The sloping rear of a small robot's hull needs a closing plate that also ties the two side walls together behind the motors. Measure from the centre of its outer face: across, up the slope, and inward.

- The walls are 136 mm apart inside. Each offers two 3.4 mm holes, 6.5 mm up and down the slope and 7 mm inward.
- Two lamps can be fitted by the user. They need 13 mm holes, 103 mm apart, on the centre line.
- Air must reach the motors.
- The gearboxes behind it come within 13.7 mm of the outer face's plane.
- Track pull bends the walls with up to 0.7 N m each, about an upright axis.
- The plate is fitted from outside once the walls are joined, and no hand reaches behind it.
- Yearly need: 2,000, for dry rooms.

Flanges at both ends turn a flat panel into a tie between the walls. I cut it by laser from 2 mm 5052-H32 and bend it twice, since 2,000 a year don't call for a press tool.

The flanges reach 12 mm inward from the outer face, which leaves at least 1.6 mm to the gearboxes. Clinch nuts in 4.2 mm holes take the wall screws from outside, as nobody can hold a nut behind the plate. These holes end only 0.9 mm from the bend, which would pull them out of round, so the laser leaves them out and they are drilled in a jig after bending.

The panel is 32 mm wide along the slope. Three vents, 3.2 mm high and 76, 83 and 76 mm long, lie 8 mm apart. The longest ends 3.5 mm before the lamp holes, so the two kinds of opening never share a section.

The weakest section runs through a lamp hole, where 19 mm of width remains. Track pull gives about 700 / (19 x 2² / 6) = 55 MPa there, against a yield of about 190 MPa.

The part in CadQuery (millimetres):

```python
"""Tail plate."""

import cadquery as cq

SHEET = 2
BEND_R = 2  # inside
BEND_OUT = BEND_R + SHEET
MOUNT_HOLE = 3.2  # height of the vents
HULL_OUT = 70  # half width
HULL_IN = HULL_OUT - SHEET
FLANGE_H, FLANGE_R = 12, 3
CLINCH_H = 7  # from the web's outer face, so that the nuts clear the bend
CLINCH_SHANK = (4.2, 0.9)
LAMP_D, LAMP_X = 13, 51.5
PANEL_W, PANEL_SCREWS = 32, (-6.5, 6.5)  # width along the slope, and the screws' places on it
VENT_STEP, VENT_L = 8, (76, 83, 76)

WEB_HALF = HULL_IN - BEND_OUT


def channel(length, screws):
    """A cross plate: the web on z = 0, bent up at both ends into flanges."""
    inner = HULL_IN - SHEET
    plate = (
        cq.Workplane("XZ")
        .moveTo(-HULL_IN, FLANGE_H)
        .lineTo(-HULL_IN, BEND_OUT)
        .tangentArcPoint((-WEB_HALF, 0), relative=False)
        .lineTo(WEB_HALF, 0)
        .tangentArcPoint((HULL_IN, BEND_OUT), relative=False)
        .lineTo(HULL_IN, FLANGE_H)
        .lineTo(inner, FLANGE_H)
        .lineTo(inner, BEND_OUT)
        .tangentArcPoint((WEB_HALF, SHEET), relative=False)
        .lineTo(-WEB_HALF, SHEET)
        .tangentArcPoint((-inner, BEND_OUT), relative=False)
        .lineTo(-inner, FLANGE_H)
        .close()
        .extrude(length / 2, both=True)
        .edges("|X and >Z")
        .fillet(FLANGE_R)
    )
    holes = (
        cq.Workplane("YZ")
        .pushPoints([(along, CLINCH_H) for along in screws])
        .circle(CLINCH_SHANK[0] / 2)
        .extrude(HULL_OUT, both=True)
    )
    return plate.cut(holes)


def panel_web(plate):
    """The web, with two lamp holes and three vents."""
    lamps = cq.Workplane("XY").rarray(2 * LAMP_X, 1, 2, 1).circle(LAMP_D / 2).extrude(SHEET)
    plate = plate.cut(lamps)
    for row, length in enumerate(VENT_L):
        vent = cq.Sketch().rect(length, MOUNT_HOLE).vertices().fillet(1)
        plate = plate.cut(
            cq.Workplane("XY", origin=(0, (row - 1) * VENT_STEP, 0)).placeSketch(vent).extrude(SHEET)
        )
    return plate


result = panel_web(channel(PANEL_W, PANEL_SCREWS))
```
